A limit switch sits on a bent sheet bracket that must come off to the front for service. We need the piece that carries this bracket on a 6 mm steel plate standing fore and aft.

Distances are from the plate's outer face, heights from the middle of the bracket. The bracket is 2 mm thick and lies on the front of your piece. Its two 4.5 holes are 22 from the plate, at heights ±8, for M4 x 10 screws from the front. The plate has two 4.5 holes, 5 behind the bracket's rear face, also at ±8, for M4 x 12 screws from its far side.

Room: 31 out from the plate, 17 up and down, 15 to the rear. The switch's plunger pushes with a few newtons, and a hand may lean on it. 1,200 a year.

Two pairs of screws at right angles need thread in two directions, which a solid block gives at once; folded sheet would offer only two or three turns of thread, or need four nuts. I saw it from bright flat bar, 10 x 30, and cut it 29 long. The bar's drawn face is straight enough for the bracket to seat on. The end that stands on the plate is sawn, and a slant there would tilt the switch, so I mill it square, to the 28; then only the holes are left to make.

The plate's screws go into the end, in the middle of the 10 mm depth. They reach 6 mm past the plate, and the thread is 8 deep, drilled to 11. The bracket's screws go through the 10 mm depth at 22 from the plate, so the two pairs of holes stay well apart, and 8 mm of each screw hold.

The screws are 16 apart, so a hand on the switch can't twist the block. Mild steel S235 takes M4 threads well. The block is tapped in a jig, tumbled and zinc-plated.

The part in OpenSCAD (millimetres):

```openscad
// Switch block. Stands on the plate; the screws of the bracket (CARRIER) go into its front.
// z = 0 is the plate's outer face. x runs to the rear, with the bracket's rear face at 42; y runs up, with the bracket's middle at 185.

$fn = 96;

MID_X = 15;  // across the product: the middle between this plate and a second one, BAY apart
PLATE_T = 6;
BAY = 100;
BAY_R = MID_X + BAY / 2;
OUT_R = BAY_R + PLATE_T;
CARRIER_Y = 42;
CARRIER_Z = 185;
CARRIER_SCREW_X = 93;
SWITCH_BLOCK = [10, 30, 28];
SWITCH_BLOCK_SCREWS = [for (z = [-8, 8]) [CARRIER_Y + SWITCH_BLOCK[0] / 2, CARRIER_Z + z]];
SWITCH_BLOCK_THREAD_L = 8;

eps = 0.01;

module rounds(diameter, places) {
    for (at = places)
        translate(at) circle(d = diameter);
}

deep = SWITCH_BLOCK[0];
high = SWITCH_BLOCK[1];

difference() {
    translate([CARRIER_Y, CARRIER_Z - high / 2, 0])
        cube(SWITCH_BLOCK);

    translate([0, 0, -eps])
        linear_extrude(SWITCH_BLOCK_THREAD_L + eps)
            rounds(4, SWITCH_BLOCK_SCREWS);
    translate([0, 0, -eps])
        linear_extrude(SWITCH_BLOCK_THREAD_L + 3 + eps)
            rounds(3.3, SWITCH_BLOCK_SCREWS);

    translate([CARRIER_Y - eps, 0, 0])
        rotate([90, 0, 90])
            linear_extrude(deep + 2 * eps)
                rounds(4, [for (at = SWITCH_BLOCK_SCREWS) [at.y, CARRIER_SCREW_X - OUT_R]]);
}
```
